A stop lever is clamped to the end of an 8 mm shaft; this part presses on the shaft's flat and closes the clamp. Distances run from the shaft's end toward its middle.

- The flat lies 3 mm off the axis, is 5.3 mm wide and runs from 0 to 8 mm. Beyond it the shaft rises to its full round.
- The lever is 23 mm wide and extends from 2 to 10.5 mm. Its face lies 0.6 mm below the flat and must not be touched.
- Two M4 threads in the lever, 14 mm apart, lie at 6.4 mm. Each screw is tightened to 1.6 N·m, about 2,000 N.
- The joint carries 3.8 N·m in both directions, with shocks.
- Everything turns inside a radius of 17.7 mm.
- 20,000 pieces a year.

Pressing on the flat alone makes this a short beam: two screws pull its ends down while the shaft holds its middle up. At the flat's edge the moment is 2,000 N × 4.35 mm = 8,700 N·mm.

The bar is 23 x 8.2 mm and 5 mm thick. A notch, 6 mm wide at its floor, clears the round of the shaft beyond the flat and leaves a section of 5.3 x 5 mm there. That gives about 390 MPa, so I use C45, hardened and tempered, with zinc against rust.

With 4,000 N on a flat 5.3 mm wide, the clamp resists 4,000 N × 2.65 mm = 10.6 N·m before it tips over one edge, well above 3.8. The other edge may begin to lift sooner, from 4,000 N × 5.3 mm / 6 = 3.5 N·m if the pressure is even, but at 3.8 the bar would still bear on 5.1 mm of the flat's width.

The outline is blanked. The 4.3 mm holes leave less than 2 mm to the long edges of a 5 mm plate, too little to punch cleanly, so they are drilled.

The model, in CadQuery:

```python
"""Lever retainer.

The origin lies on the shaft's flat, midway between the screws; y runs toward the shaft's middle and z away from the flat.
SHAFT_REAR, the shaft's end, and LEVER_Z are measured from the far end of the body in which the shaft turns.
"""

import cadquery as cq

BODY_L = 40
M4_CLOSE = 4.3
SHAFT_REAR = BODY_L + 13
REAR_FLAT_L = 8
LEVER_Z = BODY_L + 2.5
LEVER_W = 23
LEVER_SCREW_PITCH, LEVER_SCREW_Z = 14, LEVER_Z + 4.1
RETAINER_T, RETAINER_H, RETAINER_NOTCH_W, RETAINER_PLAY = 5, 8.2, 6, 0.4


def lever_retainer_corners():
    """A bar whose notch clears the round of the shaft ahead of its flat."""
    x, y, notch = LEVER_W / 2, RETAINER_H / 2, LEVER_SCREW_Z - (SHAFT_REAR - REAR_FLAT_L) - RETAINER_PLAY
    half = [(x, -y, 2), (x, y, 2), (RETAINER_NOTCH_W / 2 + 1, y, 1), (RETAINER_NOTCH_W / 2, notch, 0.6)]
    return half + [(-u, v, r) for u, v, r in half[::-1]]


corners = lever_retainer_corners()
retainer = cq.Workplane("XY").polyline([c[:2] for c in corners]).close().extrude(RETAINER_T)
for u, v, radius in corners:
    retainer = retainer.edges(cq.selectors.NearestToPointSelector((u, v, RETAINER_T / 2))).fillet(radius)

result = (
    retainer.faces(">Z")
    .workplane(origin=(0, 0, 0))
    .pushPoints([(-LEVER_SCREW_PITCH / 2, 0), (LEVER_SCREW_PITCH / 2, 0)])
    .hole(M4_CLOSE)
)
```
